Two of these carry an oil cooler on the painted steel deck of a slurry separator, so 120 are needed a year. The cooler's round shell is 120 mm across and lies level with its axis 140 mm above the deck; each saddle meets it from below and takes one M8 U-bolt, whose legs stand 128 mm apart, with nuts that must be reached from underneath. Filled, the cooler weighs about 25 kg, shared by both, and the surroundings are wet.

The shell's underside lies 140 - 60 = 80 mm above the deck, which is exactly the leg of a stock 80 × 80 × 8 angle. One leg stands on the deck and is welded there; the other is the shelf under the shell. S235 suits the weld and the paint.

I saw 160 mm of it, so the two 9 mm holes, 128 apart, keep 11.5 mm of steel to each end. They sit 45 mm from the angle's back, which leaves 37 mm from the bolt's axis to the upright leg for a spanner.

Strength isn't the issue: 125 N at the shelf's free edge, 72 mm out, bends the 160 × 8 section to about 5 MPa.

The model, in OpenSCAD:

```openscad
// Saddle. y points down, from the shelf's top at 0 to the deck at 80; z runs along the angle.

$fn = 96;

COOLER_D = 120;
SADDLE = 80;
SADDLE_WALL = 8;
SADDLE_L = 160;
SADDLE_HOLE_Y = 45;
U_BOLT_D = 8;
U_BOLT_R = (COOLER_D + U_BOLT_D) / 2;

eps = 0.01;

module angle_bar(w, h, wall, length) {
    linear_extrude(length)
        polygon([[0, 0], [w, 0], [w, wall], [wall, wall], [wall, h], [0, h]]);
}

difference() {
    angle_bar(SADDLE, SADDLE, SADDLE_WALL, SADDLE_L);

    for (side = [-1, 1])
        translate([SADDLE_HOLE_Y, -eps, SADDLE_L / 2 + side * U_BOLT_R])
            rotate([-90, 0, 0])
                cylinder(h = SADDLE_WALL + 2 * eps, d = 2 * 4.5);
}
```
